- Right ear of a robot's head: a visible pad that hides a loudspeaker and lets its sound out.
- Datum: the ear's axis, square to the head's side.
- Head: 3.5 mm shell with a 50 mm round hole on the axis. Around it the surface curves away in all directions, and is about 147 mm from the head's middle near the axis.
- Loudspeaker: 40 mm across, 35 g, put in from the inner side, its front 140 mm from the head's middle.
- Styling wants an upright oval, up to 100 × 140, standing no more than 15 mm proud, with a soft edge.
- It has to find its own place in the hole.
- Hands will touch it; it is wiped clean and painted.
- One per robot, so 100 a year.

This one piece has to be a soft outer form, fit a doubly curved head and hold a speaker. Sintered PA12 makes all that at once, without a tool or draft, and it can be filled and painted.

The pad is cut from an 88 × 128 oval with a low crown and a rolled edge, hollow behind a 3 mm wall; about 83 × 127 of it is left at the head. On the axis it stands 10 mm proud of the head. Toward its lower end the head falls away faster than the crown, and there a pad square to the ear's axis would stand about 18 mm proud, 3 more than styling allows. So the pad and its sound holes are tilted by 5° about a level line through the top of the crown, lower end inward, which leaves 14 mm at most; ring and posts stay square to the axis. Its rim is cut to the head's own curve, with 0.2 mm left for adhesive.

Behind it, two posts carry a ring 49.6 mm across. The ring plugs into the 50 mm hole and centres the ear. On its inner side is a seat, 40.2 mm across and 4 deep, for the speaker, with a 36 mm opening in front. Sound leaves through eight holes of 3.5 mm, in two columns of four. The open space between ring and pad lets it spread to all of them.

CAD program (build123d, mm):

```python
"""Ear right, in its place on the robot: x is forward, y to the robot's left, z up, and the origin lies on the floor.

The ear's axis runs along y at x = 4, z = 1357, outward to -y; the head's middle is y = 0.
"""

import functools
import math
from build123d import *

GLUE = 0.1
HEAD = [
    (-143, 13, 13, 15, 2, 2, 1378),
    (-139, 38, 38, 43, 2.1, 2.1, 1378),
    (-128, 67, 67, 76, 2.1, 2.1, 1377),
    (-109, 92, 92, 105, 2.1, 2.1, 1376),
    (-80, 115, 111, 129, 2.1, 2.1, 1373),
    (-44, 128, 121, 142, 2.1, 2.1, 1370),
    (0, 130, 128, 147, 2.1, 2.1, 1370),
    (42, 121, 125, 143, 2.1, 2.1, 1370),
    (78, 111, 113, 133, 2.2, 2.2, 1365),
    (105, 98, 94, 119, 2.3, 2.4, 1358),
    (121, 78, 75, 102, 2.7, 2.8, 1355),
    (128, 56, 56, 83, 4, 4, 1353),
]
EAR_X, EAR_Z, EAR_Y, EAR_W, EAR_H = 4, 1357, 157, 88, 128
EAR_CROWN = [(0.03, 0), (0.18, 0.2), (0.36, 0.9), (0.55, 2.3), (0.72, 4.8), (0.86, 9), (0.95, 16), (0.99, 25), (1, 37)]  # share of the oval, and depth under its top
EAR_TILT = 5  # degrees, the pad's lower end inward, where the head falls away
EAR_HOLE, EAR_PITCH = 3.5, (20, 24)
EAR_SEAT_D, SPEAKER_D, SPEAKER_AT = 50, 40, -17
COVER = 3
SLIP = 0.2


def blend(rows):
    """Gives the row at any place u, counted in rows, on curves that pass through the rows and never overshoot them."""
    steps = [math.hypot(b[0] - a[0], max(abs(v - u) for u, v in zip(a[1:4], b[1:4]))) for a, b in zip(rows, rows[1:])]
    rates = [[(v - u) / h for u, v in zip(a, b)] for a, b, h in zip(rows, rows[1:], steps)]
    inner = [[3 * (g + h) / ((2 * h + g) / p + (h + 2 * g) / q) if p * q > 0 else 0 for p, q in zip(a, b)] for a, b, g, h in zip(rates, rates[1:], steps, steps[1:])]
    slopes = [rates[0], *inner, rates[-1]]

    def row(u):
        k = min(max(int(u), 0), len(steps) - 1)
        t, h = u - k, steps[k]
        return [(1 + 2 * t) * (1 - t) ** 2 * a + t * (1 - t) ** 2 * h * p + t * t * (3 - 2 * t) * b + t * t * (t - 1) * h * q for a, b, p, q in zip(rows[k], rows[k + 1], slopes[k], slopes[k + 1])]

    return row


head_row = blend(HEAD)


def outline(row, angle):
    """The point of a row's section at an angle: along its reach, and across."""
    c, s = math.cos(math.radians(angle)), math.sin(math.radians(angle))
    reach, n = (row[1], row[4]) if c > 0 else (row[2], row[5])
    k = (abs(c) ** n + abs(s) ** n) ** (-1 / n)
    return reach * k * c, row[3] * k * s, n


def head_point(u, angle):
    row = head_row(u)
    z, y, _ = outline(row, angle)
    return Vector(row[0], -y, row[6] + z)


def surface(point, u, angle, inset=0.0):
    """A point that lies inset under a surface, and the normal there."""
    normal = (point(u, angle + 0.005) - point(u, angle - 0.005)).cross(point(u + 0.001, angle) - point(u - 0.001, angle)).normalized()
    return point(u, angle) - normal * inset, normal


def spline(points, closed=False):
    return Edge.make_spline(points, periodic=closed, parameters=list(range(len(points) + closed)))


@functools.cache
def head_body(inset):
    wires, count = [], 3 * (len(HEAD) - 1)
    for i in range(count + 1):
        points = [surface(head_point, i / 3, 180 + j * 360 / 40, inset)[0] for j in range(40)]
        if i in (0, count):
            points = [Vector(HEAD[-1][0] - inset if i else HEAD[0][0] + inset, p.Y, p.Z) for p in points]
        wires.append(Wire([spline(points, closed=True)]))
    return Solid.make_loft(wires)


EAR = Plane((EAR_X, EAR_Y, EAR_Z), (-1, 0, 0), (0, 1, 0))
CROWN = Plane((EAR_X, EAR_Y, EAR_Z), (-1, 0, 0), Vector(0, 1, 0).rotate(Axis.X, -EAR_TILT))  # for the pad and its sound holes


def ear_pad(inset):
    """An oval pad with a low crown and a rolled edge."""
    with BuildPart() as pad:
        for share, depth in EAR_CROWN:
            with BuildSketch(CROWN.offset(-depth - inset * math.sqrt(1 - min(share, 1) ** 2))):
                Ellipse(share * (EAR_W / 2 - inset), share * (EAR_H / 2 - inset))
        loft()
    return pad.part


@functools.cache
def make_ear_left():
    """A hollow pad with eight sound holes. A ring on two posts finds the hole in the head, and holds the speaker."""
    with BuildPart() as ear:
        add(ear_pad(0) - head_body(-2 * GLUE))
        add(ear_pad(COVER), mode=Mode.SUBTRACT)
        with BuildSketch(EAR.offset(SPEAKER_AT - 4)):
            Circle(EAR_SEAT_D / 2 - SLIP)
            Circle(SPEAKER_D / 2 - 2, mode=Mode.SUBTRACT)
        extrude(amount=11)
        with BuildSketch(EAR.offset(SPEAKER_AT + 6)), GridLocations(SPEAKER_D + 2, 0, 2, 1):
            Rectangle(4, 12)
        extrude(amount=7.5)
        with BuildSketch(EAR.offset(SPEAKER_AT)):
            Circle(SPEAKER_D / 2 + GLUE)
        extrude(amount=-4, mode=Mode.SUBTRACT)
        with BuildSketch(CROWN), GridLocations(*EAR_PITCH, 2, 4):
            Circle(EAR_HOLE / 2)
        extrude(amount=-9.5, mode=Mode.SUBTRACT)
    return ear.part


result = mirror(make_ear_left(), Plane.XZ)
```
